Fixed half of a motorised slide in a vacuum positioner; 240 a year. Origin: middle of its seat, x along travel, z up, mm.

- Seat: M2 screws from below at (±27, ±9.5); 2 mm dowels at (±15, −9.5), 3 high.
- Two roller rails, 60 × 5.5 × 6: undersides z 4.5, outer faces y ±12, M2 screws at x ±7.5 and ±22.5, y ±9.5. The −y rail must be pressed inward to remove play.
- Moving rail between them: 11 wide, underside z 5.2. A 2 mm stop pin stands at (0, 0).
- Drive: 24.5 × 11 from x −26, underside z 2.1, M2 from below at (−23, ±2.8). Beneath it a leaf, 17.6 × 5.2 × 0.5, from x −20 at y 3.6, bowed by an M1.6 × 2 set screw at (−10, 3.6). The screw is turned from below through a 2 mm hole in the seat, in which its end lies, 0.17 deep.
- Circuit board: 23 × 12.9 from x −1, underside z 2.1, M1.6 at (7.5, 1.6) and (14, 1.6).
- Cable clamp: underside z 2.1, M2 from below at (26.5, 0); 2.2 cable at y 4.5, sunk 0.8.
- Load: 8 N down with 200 N·mm in use; 25 N up when the unit is lifted.

The rails need a straight, stiff channel, and much has to go under them. I mill it from 7075 aluminium, 60 × 30 × 10.5 mm, with the channel's floor at 4.5.

The +y wall locates one rail. On the other side the channel is 0.2 mm wider, and four M2 threads in that wall take set screws that push the rail inward. Underneath, only two strips touch the seat, from 7 to 12.3 mm either side of the middle. They lie right under the rails, so the mounting screws clamp without bending the floor.

A pocket down to 2.1 mm holds drive, board and clamp, and its walls, 13 mm apart, guide the board. Countersinks from below keep the screw heads off the seat. The leaf's deeper recess leaves 1.1 mm for the M1.6 set screw, about three turns. That is the part's weak spot, so the screw must be turned gently.

CAD program (build123d, mm):

```python
"""Stage body."""

import math
from build123d import *

CLEARANCE = {1.6: 1.8, 2: 2.4, 3: 3.4, 6: 6.6}
COUNTERSINK = {2: 4.5, 3: 6.7}  # ISO 10642 heads
DRILL_POINT = 140
DOWEL_D = 2
DOWEL_DEPTH = 3.5
DOWEL_RUN_OUT = 0.6
REAM_STOCK = 0.1
DOWEL_SLIP = 0.05  # a dowel is pressed into the bare piece below and slips into the one above, so that no roller is loaded
LEAD_IN = 0.3
EDGE = 0.3
SINK = {1.6: 2.2, 2: 2.6, 2.5: 3.4, 3: 3.6}  # chamfered mouths of the holes in the outer faces
STAGE_L = 60
STAGE_W = 30
BODY_H, FLOOR_H = 10.5, 4.5
CHANNEL_Y = 12
PRELOAD_GAP = 0.2  # behind the rail that the set screws push
WAY_Y, WAY_Z = 6.5, 4  # room under the centre rail
FOOT_Y, FOOT_RELIEF = (7, 12.3), 0.3
STOP_D = 2
RAIL_H = 6
ROLLER_Z = FLOOR_H + RAIL_H / 2
RAIL_PITCH = 15
RAIL_HOLES_X = [k * RAIL_PITCH for k in (-1.5, -0.5, 0.5, 1.5)]
RAIL_SCREW_Y = 9.5
MOUNT_X = 27
MOUNT_HOLES = [(x, y) for x in (-MOUNT_X, MOUNT_X) for y in (-RAIL_SCREW_Y, RAIL_SCREW_Y)]
MOUNT_DOWELS = [(x, -RAIL_SCREW_Y) for x in (-RAIL_PITCH, RAIL_PITCH)]
RAIL_THREADS = [(x, y) for y in (-RAIL_SCREW_Y, RAIL_SCREW_Y) for x in RAIL_HOLES_X]
POCKET_X, POCKET_Z, POCKET_R = (-27.5, 29), 2.1, 1.6
FRAME_X = -26
FRAME_HOLES = [(3, -2.8), (3, 2.8)]
TRACK_Y = 3.6  # middle line of the leaf and its set screw
LEAF_X, LEAF_W, LEAF_T, LEAF_PLAY = (6, 23.6), 5.2, 0.5, 0.3  # x counts from FRAME_X; the leaf bears on the drive's underside near both its ends
LEAF_DIP_ROOM = 0.2  # the bowed leaf's tips dip 0.05 and 0.09
LEAF_ROOM_X, LEAF_ROOM_Z = (FRAME_X + LEAF_X[0] - LEAF_PLAY, FRAME_X + LEAF_X[1] + LEAF_PLAY), POCKET_Z - LEAF_T - LEAF_DIP_ROOM
LEAF_ROOM_Y = (TRACK_Y - LEAF_W / 2 - LEAF_PLAY, WAY_Y)
FRICTION_SCREW = (FRAME_X + 16, TRACK_Y)
SENSOR_X = 10.5
SENSOR_L = 23
SENSOR_HOLES = [(-3, 1.6), (3.5, 1.6)]
COAX_D, CORE_D, SCREEN_T, JACKET_T = 0.8, 0.5, 0.05, 0.15
CABLE_D, CABLE_Y = round(COAX_D + 2 * (CORE_D + SCREEN_T + JACKET_T), 1), 4.5
CABLE_SINK = 0.8
CABLE_WAY_W = CABLE_D + 0.4
CLAMP_X = 26.5
STAND = (Align.CENTER, Align.CENTER, Align.MIN)
HANG = (Align.CENTER, Align.CENTER, Align.MAX)
OVER = Rot(180, 0, 0)


def spots(place, points, z=0):
    return [place * Pos(x, y, z) for x, y in points]


def facing(direction, point):
    """A place on a face that looks that way."""
    return Plane(origin=point, z_dir=direction).location


def span(xs, ys, r=0, mode=Mode.ADD):
    """A rectangle between two x and two y."""
    with Locations((sum(xs) / 2, sum(ys) / 2)):
        if r:
            RectangleRounded(xs[1] - xs[0], ys[1] - ys[0], r, mode=mode)
        else:
            Rectangle(xs[1] - xs[0], ys[1] - ys[0], mode=mode)


def bore(d, depth):
    Cylinder(d / 2, depth, align=HANG, mode=Mode.SUBTRACT)


def sink(d):
    Cone(0, d / 2, d / 2, align=HANG, mode=Mode.SUBTRACT)


def drilled(d, depth):
    bore(d, depth)
    with Locations((0, 0, -depth)):
        Cone(0, d / 2, d / 2 / math.tan(math.radians(DRILL_POINT / 2)), align=HANG, mode=Mode.SUBTRACT)


def countersunk(d, through):
    sink(COUNTERSINK[d])
    bore(CLEARANCE[d], through)


def dowel_hole(d=DOWEL_D, open_at=None):
    sink(d + 2 * LEAD_IN)
    bore(d, open_at or DOWEL_DEPTH)
    if not open_at:
        drilled(d - REAM_STOCK, DOWEL_DEPTH + DOWEL_RUN_OUT)


def make_channel():
    """A channel on one broad foot, whose middle is relieved later, with the threads for its rails and the stop pin's hole."""
    ends = (-STAGE_L, STAGE_L)
    with BuildPart() as channel:
        Box(STAGE_L, STAGE_W, BODY_H, align=STAND)
        with BuildSketch(Plane.XY.offset(FLOOR_H)):
            span(ends, (-CHANNEL_Y - PRELOAD_GAP, CHANNEL_Y))
        extrude(amount=BODY_H, mode=Mode.SUBTRACT)
        chamfer(channel.edges().group_by(Axis.Z)[-1], EDGE)
        with BuildSketch(Plane.XY.offset(WAY_Z)):
            span(ends, (-WAY_Y, WAY_Y))
        extrude(amount=BODY_H, mode=Mode.SUBTRACT)
        chamfer(channel.edges().filter_by(Axis.X).filter_by_position(Axis.Y, -RAIL_SCREW_Y, RAIL_SCREW_Y).group_by(Axis.Z)[-1], LEAD_IN)
        with BuildSketch():
            span(ends, (FOOT_Y[1], STAGE_W))
            mirror(about=Plane.XZ)
        extrude(amount=FOOT_RELIEF, mode=Mode.SUBTRACT)
        with Locations(*spots(Pos(), RAIL_THREADS, FLOOR_H)):
            bore(2, FLOOR_H)
        with Locations(*[facing((0, -1, 0), (x, -STAGE_W / 2, ROLLER_Z)) for x in RAIL_HOLES_X]):
            bore(2, STAGE_W / 2 - CHANNEL_Y)
            sink(SINK[2])
        with Locations((0, 0, WAY_Z)):
            bore(STOP_D, WAY_Z)
    return channel.part


with BuildPart() as body:
    add(make_channel())
    with BuildSketch():
        span((-STAGE_L, STAGE_L), (-FOOT_Y[0], FOOT_Y[0]))
    extrude(amount=FOOT_RELIEF, mode=Mode.SUBTRACT)
    for xs, ys, z in ((POCKET_X, (-WAY_Y, WAY_Y), POCKET_Z), (LEAF_ROOM_X, LEAF_ROOM_Y, LEAF_ROOM_Z)):
        with BuildSketch(Plane.XY.offset(z)):
            span(xs, ys, POCKET_R)
        extrude(amount=BODY_H, mode=Mode.SUBTRACT)
    with BuildSketch(Plane.XY.offset(POCKET_Z - CABLE_SINK)):
        with Locations((STAGE_L / 2, CABLE_Y)):
            SlotOverall(STAGE_L - 2 * SENSOR_X - SENSOR_L, CABLE_WAY_W)
    extrude(amount=BODY_H, mode=Mode.SUBTRACT)
    with Locations(*spots(Pos(), MOUNT_HOLES, FLOOR_H)):
        bore(2, FLOOR_H)
    with Locations(*spots(Pos(SENSOR_X, 0), SENSOR_HOLES, FLOOR_H), (*FRICTION_SCREW, FLOOR_H)):
        bore(1.6, FLOOR_H)
    with Locations(*[p * OVER for p in spots(Pos(FRAME_X, 0), FRAME_HOLES, FOOT_RELIEF) + [Pos(CLAMP_X, 0, FOOT_RELIEF)]]):
        countersunk(2, FLOOR_H)
    with Locations(*[p * OVER for p in spots(Pos(), MOUNT_DOWELS)]):
        dowel_hole(DOWEL_D + DOWEL_SLIP, FLOOR_H)

result = body.part
```
